The thigh strut of a worn hip robot is set to the wearer's width at a clamped hinge. This part is the strut's half of that hinge. Distances are from the hinge axis, down the strut.

- Fork: two slots 12.34 mm wide, 18 mm apart, floors 8.7 mm above the axis. A 0.15 mm friction shim goes on each side of each slot, and an M4 screw through the axis clamps all with 4.5 kN.
- Stops: bevels on the fork lie flat on a face 7.1 mm from the axis, at 30° inward and 15° outward.
- Strut: a tube of 14.4 mm bore that starts at 10 mm, with a 3 mm cross pin at 22 mm running side to side. Round it, covers begin just below, whose section is a full oval of 46 × 19 mm.
- Loads at the pad, 274 mm down, 101 mm inward and 85 mm ahead of the tube's axis: 37 N fore and aft with 26 N sideways.
- 40 a year; every gram swings with the leg.

At the tube's start the two forces act 264 mm away and bend with 9.8 and 6.9 N m, together 12 N m. As the pad stands inward and ahead, they also twist the tube with up to 37 × 0.101 + 26 × 0.085 = 5.9 N m. A hollow plug of 14.2 mm outside and 12 mm inside has a section modulus of 138 mm³, so it sees about 87 MPa from bending and 22 MPa of shear from the twist, which together count as about 95 MPa. Milled 7075 takes that easily, and clamped knuckles want solid metal anyway.

The plug reaches 20 mm into the tube with 0.1 mm all round for epoxy, and a 3.1 mm hole takes the cross pin.

Two knuckles, 12 mm wide and of 6 mm radius, give the clamp four friction faces from one screw. Their 4.3 mm holes let it pass freely. The bar's upper face lies at 7.1 mm and forms the shoulders that meet the fork's bevels, so the stops need no extra piece.

The bar is as wide and deep as the covers, 46 × 19 mm, and only 2.9 mm thick. Its plain 6 mm corners stand about 1.3 mm proud of the covers' oval. Pockets on both sides of the plug thin the bar to a 1 mm floor and 1 mm rims.

The model, in FreeCAD:

```python
"""Hinge leaf. The hinge's axis is x, and z points down the strut."""

import FreeCAD as App
import Part
from FreeCAD import Vector

HINGE_DROP = 53                 # strut hinge below the flexion axis
ARM_W = 46
KNUCKLE_T = 12
KNUCKLE_W = 12
KNUCKLE_PITCH = 18
CLAMP_HOLE_D = 4.3
SHOULDER = 7.1                  # from the hinge to the leaf's shoulders, on which the fork's bevels lie flat at each end of the setting
STRUT_TOP = 63
STRUT_D = 16
STRUT_WALL = 0.8
BOND = 0.2
CROSS_PIN_HOLE = 3.1
LEAD_IN = 0.4
PLUG_D = STRUT_D - 2 * STRUT_WALL - BOND
PLUG_BORE = 12
SPIGOT_L = 20
STRUT_T = 19
STRUT_CORNER = 6
STRUT_PIN = 12

LEAF_BAR = STRUT_TOP - HINGE_DROP
LEAF_WALL, LEAF_POCKET_W = 1, 12                    # the bar is hollow beside the tube


def rounded_block(width, depth, height, radius, x, z):
    """A block centred on (x, 0) that stands on z, with its upright edges rounded."""
    block = Part.makeBox(width, depth, height, Vector(x - width / 2, -depth / 2, z))
    upright = [e for e in block.Edges if e.BoundBox.ZLength > height / 2]
    return block.makeFillet(radius, upright)


def knuckle(x):
    """A knuckle centred on x, from the hinge to the shoulders, with its clamp hole."""
    r = KNUCKLE_T / 2
    start = x - KNUCKLE_W / 2
    arc = Part.Arc(Vector(start, -r, 0), Vector(start, 0, -r), Vector(start, r, 0)).toShape()
    sides = Part.makePolygon([
        Vector(start, r, 0),
        Vector(start, r, SHOULDER),
        Vector(start, -r, SHOULDER),
        Vector(start, -r, 0),
    ])
    body = Part.Face(Part.Wire([arc] + sides.Edges)).extrude(Vector(KNUCKLE_W, 0, 0))
    hole = Part.makeCylinder(CLAMP_HOLE_D / 2, KNUCKLE_W + 2, Vector(start - 1, 0, 0), Vector(1, 0, 0))
    return body.cut(hole)


def plug(foot, length):
    """A hollow plug for the strut's tube."""
    top = foot + length
    corners = [
        Vector(PLUG_D / 2, 0, foot),
        Vector(PLUG_D / 2, 0, top - LEAD_IN),
        Vector(PLUG_D / 2 - LEAD_IN, 0, top),
        Vector(PLUG_BORE / 2, 0, top),
        Vector(PLUG_BORE / 2, 0, foot),
    ]
    section = Part.Face(Part.makePolygon(corners + corners[:1]))
    return section.revolve(Vector(0, 0, 0), Vector(0, 0, 1), 360)


knuckles = [knuckle(way * KNUCKLE_PITCH / 2) for way in (-1, 1)]

bar = rounded_block(ARM_W, STRUT_T, LEAF_BAR - SHOULDER, STRUT_CORNER, 0, SHOULDER)
pocket_x = (ARM_W - 2 * LEAF_WALL - LEAF_POCKET_W) / 2
for way in (-1, 1):
    bar = bar.cut(rounded_block(LEAF_POCKET_W, STRUT_T - 2 * LEAF_WALL, LEAF_BAR,
                                STRUT_CORNER - LEAF_WALL, way * pocket_x, SHOULDER + LEAF_WALL))

leaf = bar.multiFuse(knuckles + [plug(LEAF_BAR, SPIGOT_L)]).removeSplitter()

cross_pin = Part.makeCylinder(CROSS_PIN_HOLE / 2, 2 * PLUG_D,
                              Vector(0, -PLUG_D, LEAF_BAR + STRUT_PIN), Vector(0, 1, 0))
leaf = leaf.cut(cross_pin)

result = leaf
Part.show(result)
```
